In a hand pump this piece turns the pull on an upright rod into the lift of a piston, swinging 53 degrees on an 8 mm pin between cheeks 15.6 mm apart. Taking the pin's axis as datum, it holds a dry bush of 10 mm outside and 12 long there; a roller 14 in diameter and 8 wide, on a 6 x 15 mm dowel pin, 19.5 behind and 7 below; and a rod of 11.92 mm, tapped M4 in its foot, whose axis is 24.5 in front and which enters from 13.5 above, the height of the flat stop that the piece rests against. The hand pulls 230 N at 280 mm above the pin, the piston presses on the roller with 2,670 N, or 3,700 at the end of the swing, splashes reach the piece, and 2,000 are needed a year.

Room between the cheeks sets the width at 15 mm, which leaves only 1.5 mm beside a 12 mm rod socket. The rod's bending, 61 N m, tries to spread that socket with about 1.5 x 61,400 / 19.5 = 4.7 kN, so I choose 42CrMo4, quenched and tempered to 38 HRC.

The socket is blind and 19.5 mm deep: its walls take the bending, and a countersunk M4 screw from below only draws the rod onto the floor. The heel is a fork with a gap of 8.6 mm and two 3.2 mm tines. They see about 200 MPa in bending at their root. The heel's radius is 6 mm, so the roller stands 1 mm proud and alone touches the piston. Its pin is pressed into holes of 5.98 mm.

Investment casting gives the fork and rounded outline directly. The gate's stub is then milled off, bores and socket are cut, and the seats of bush and roller pin are honed after hardening. Zinc plating keeps off rust.

CAD program (build123d, mm):

```python
"""Lever block."""

from build123d import *

DOWN = (Align.CENTER, Align.CENTER, Align.MAX)
CUT = Mode.SUBTRACT
TRAY_Z = 46.5
PIVOT_Y = -64.5
PIVOT_Z = 33
BLOCK_W, BLOCK_TOP, BLOCK_BOTTOM, BLOCK_FRONT = 15, TRAY_Z - PIVOT_Z, -9.5, -34
HEEL_Y, HEEL_Z, HEEL_R = 19.5, -7, 6
ROLLER_D = 14
ROLLER_PIN_D = 6
FORK_GAP = 8.6
ROLLER_PIN_SEAT = ROLLER_PIN_D - 0.02  # a press fit
PIVOT_BUSH_D = 10
ROD_D = 12
ROD_Y = -89
ROD_FOOT = 19.5
ROD_SCREW_HOLE, ROD_SCREW_HEAD = 4.5, 9  # ISO 10642 M4
HEEL = Location((0, HEEL_Y, HEEL_Z), (0, 90, 0))
ROD_SCREW = Location((0, ROD_Y - PIVOT_Y, BLOCK_BOTTOM), (180, 0, 0))


def fork_gap():
    return Pos(0, HEEL_Y - ROLLER_D / 2 - 0.7, HEEL_Z) * Box(FORK_GAP, 3 * ROLLER_D, ROLLER_D + 2, align=(Align.CENTER, Align.MIN, Align.CENTER), mode=Mode.PRIVATE)


def lever_casting():
    with BuildPart() as block:
        with BuildSketch(Plane.YZ) as side:
            corners = [(11, HEEL_Z + HEEL_R - 1), (9.5, 5.5), (-2, BLOCK_TOP), (BLOCK_FRONT, BLOCK_TOP), (BLOCK_FRONT + 2, BLOCK_BOTTOM), (-8, BLOCK_BOTTOM)]
            with BuildLine():
                heel = CenterArc((HEEL_Y, HEEL_Z), HEEL_R, -97, 194)
                Polyline(heel @ 1, *corners, heel @ 0)
            make_face()
            for corner, radius in zip(corners, (3, 5, 5, 1.5, 1.5, 20)):
                fillet(side.vertices().sort_by_distance(corner)[0], radius)
        extrude(amount=BLOCK_W / 2, both=True)
        fillet(block.edges().filter_by(Axis.X, reverse=True), 0.8)
        add(fork_gap(), mode=CUT)
    return block.part


with BuildPart() as block:
    add(lever_casting())
    Cylinder(PIVOT_BUSH_D / 2, BLOCK_W, rotation=(0, 90, 0), mode=CUT)
    with Locations(HEEL):
        Hole(ROLLER_PIN_SEAT / 2)
    with Locations((0, ROD_Y - PIVOT_Y, BLOCK_TOP)):  # the socket takes the rod's bending; a screw draws the rod onto its floor
        Cylinder(ROD_D / 2, ROD_FOOT, align=DOWN, mode=CUT)
    with Locations(ROD_SCREW):
        CounterSinkHole(ROD_SCREW_HOLE / 2, ROD_SCREW_HEAD / 2, counter_sink_angle=90)

result = block.part
```
